One-way seal inside an air speed control. Supply air must pass it freely toward the cylinder; exhaust coming back must be blocked, so that it goes through a needle instead.
- It sits on a brass stem in a groove 7.6 mm across and 2.3 mm wide. On the supply side is a land of 11.6 mm, on the cylinder side one of 9 mm.
- Beyond the 9 mm land there are 2.6 mm of free length.
- Around it is a plastic bore, 12.5 mm wide, that can be swivelled on the stem.
- Fitting is by hand from the supply side, over the 11.6 mm land.
- It should open well below 0.5 bar, and hold 10 bar the other way.
- Lightly oiled air, indoors.
- 3,000 a year.

A cup does both jobs with no spring. It opens toward the cylinder: exhaust air spreads its lip against the bore, supply air folds it inward. I press it in nitrile, which stands oil and stretches over the 11.6 mm land.

The hub fills the 2.3 mm groove, and its 7.4 mm bore grips the 7.6 mm root. The lip reaches 1.1 mm past the groove and is 12.9 mm across, so its edge presses lightly on the 12.5 mm bore. The outside narrows to 11 mm at the heel. Only the edge touches, which keeps both opening pressure and swivel drag low, and supply air can get at the whole flank.

The lip wall is 0.8 mm thick. The web behind it is 1 mm and leans on the 11.6 mm land when 10 bar pushes back. I expect it to lift at about 0.2 bar, to be tested. The mould parts at the lip's end face, where the cup is widest. That keeps the flank clean, but the flash runs round the sealing edge itself, so it must be trimmed off there without nicking the lip.

The part in FreeCAD (millimetres):

```python
"""Check seal. A cup, open toward the cylinder. Supply air folds its lip from 0.2 bar and has 10 mm2 at 0.6; exhaust air spreads it."""

import FreeCAD as App
import Part
from FreeCAD import Vector

CHECK_GROOVE = (14.9, 17.2)
CHECK_ROOT_D = 7.6
CHECK_HEEL_D, CHECK_LIP_D, CHECK_H = 11, 12.9, 3.4  # only the lip's edge touches the plastic bore
CHECK_WALL, CHECK_WEB, CHECK_STRETCH = 0.8, 1, 0.2


def outline(points):
    """A closed face through these corners; they are (radius, z) of a turned piece."""
    corners = [Vector(r, 0, z) for r, z in points]
    return Part.Face(Part.makePolygon(corners + corners[:1]))


def check_inside():
    """Contour of the cup's bore, hub and hollow, from the heel down to the lip's edge."""
    r, lip, hub = (CHECK_ROOT_D - CHECK_STRETCH) / 2, CHECK_LIP_D / 2 - CHECK_WALL, CHECK_H - CHECK_GROOVE[1] + CHECK_GROOVE[0]
    floor, lean = CHECK_H - CHECK_WEB, (CHECK_LIP_D - CHECK_HEEL_D) / 2 / CHECK_H
    return [(r, CHECK_H), (r, hub), (r + CHECK_WALL, hub), (r + CHECK_WALL, floor), (lip - lean * floor, floor), (lip, 0)]


seal = outline([*check_inside(), (CHECK_LIP_D / 2, 0), (CHECK_HEEL_D / 2, CHECK_H)]).revolve(Vector(0, 0, 0), Vector(0, 0, 1), 360)

result = seal
Part.show(result)
```
